Dust and stray light must be kept from an encoder on top of a 33 mm motor, in a clean room, by a cover that comes off for service, 1,000 a year. Heights count from the encoder's deck, a disc of 30.05 mm whose edge drops 1.7 mm to a 33 mm shoulder: a 28.6 mm circuit board lies at 9 to 10.6 mm, a loop of wires rises to 20 mm, and two pillars with M2 threads end at 20.6 mm, at radius 13 and 140 and 320 degrees. Their screws have 4 mm heads 1.6 mm high over washers of 4.4 x 0.5 mm, and may not stand proud; a cable leaves sideways at 108 degrees, 17 mm up, in a grommet made for a 5 mm hole.

A thin closed cap in this number is a moulding. Black PC-ABS is tough and keeps light out.

The wall is 1.4 mm, and the outside starts at the motor's 33 mm. Draft of 0.65 degrees lets it leave the mould, parted at the rim. The rim slips over the deck's edge, which centres it.

The cover bears on the two pillars. Its rim stops 0.2 mm above the shoulder, so the screws clamp on firm metal and the rim isn't strained.

The roof stands 3.6 mm above the wire loop, which puts it higher than the pillars. Two scallops, 3 mm deep, bring it down to them, with a 2.3 mm hole in each. Washer and head take 2.1 mm, so they lie 0.9 mm below the top.

The grommet's 5 mm hole is drilled after moulding, so the tool needs no side core. The top edge is rounded to 3 mm.

The part in CadQuery (millimetres):

```python
"""Encoder cover, drawn upward from its rim at z = 0, which lies 1.5 mm below the deck.

cover_z, top_z and grommet_z are heights in the whole actuator, where the deck is at 136.5.
"""

import math
import cadquery as cq

cover_z = 135
top_z = 161.5
body_d = 33


def polar(r, angle):
    return r * math.cos(math.radians(angle)), r * math.sin(math.radians(angle))


draft = 0.65
cover_wall = 1.4
cover_h, cover_round = top_z - cover_z, 3
scallop_angles, scallop_r, scallop_floor_d, scallop_top_d, scallop_h = (140, 320), 21, 21.6, 25, 3
pillar_r = 13
pillar_spots = [polar(pillar_r, a) for a in scallop_angles]
grommet_angle = 108
grommet_z = 153.5
grommet_hole_d = 5


def radial(angle, r, z):
    """On the side of a round piece: z points outward, y upward."""
    return cq.Plane((*polar(r, angle), z), (*polar(1, angle + 90), 0), (*polar(1, angle), 0))


def taper(height, angle=draft):
    """What a diameter loses to draft over this height."""
    return 2 * height * math.tan(math.radians(angle))


def scallop_rim(edge):
    """The outer edges of the scallops, without the inner corner between floor and wall."""
    if edge.geomType() == "CIRCLE":
        z, r = edge.Center().z, edge.radius()
        on_floor = abs(z - (cover_h - scallop_h)) < 0.01 and r > scallop_top_d / 2
        on_top = abs(z - cover_h) < 0.01 and r < scallop_top_d / 2
        return on_floor or on_top
    return edge.geomType() != "LINE"


def cover_body(wall):
    """The cover's outside, or with a wall the room inside it."""
    height = cover_h - wall
    cone = cq.Solid.makeCone(body_d / 2 - wall, (body_d - taper(height)) / 2 - wall, height)
    body = cq.Workplane(obj=cone).edges(">Z").fillet(cover_round - wall)
    scallop = cq.Solid.makeCone(scallop_floor_d / 2 + 0.6 * wall, scallop_top_d / 2 + 0.6 * wall, scallop_h + 0.2)
    for a in scallop_angles:
        body = body.cut(
            cq.Workplane(obj=scallop.moved(cq.Location((*polar(scallop_r, a), height - scallop_h), (0, 0, a))))
        )
    if not wall:
        body = body.edges().filter(scallop_rim).fillet(0.7)
    return body


drilled = True

part = cover_body(0).cut(cover_body(cover_wall))
part = part.cut(
    cq.Workplane("XY", origin=(0, 0, cover_h - scallop_h))
    .pushPoints(pillar_spots)
    .circle(2.3 / 2)
    .extrude(-cover_wall)
)
if drilled:
    part = part.cut(
        cq.Workplane(radial(grommet_angle, body_d / 2, grommet_z - cover_z))
        .circle(grommet_hole_d / 2)
        .extrude(-3)
    )

result = part
```
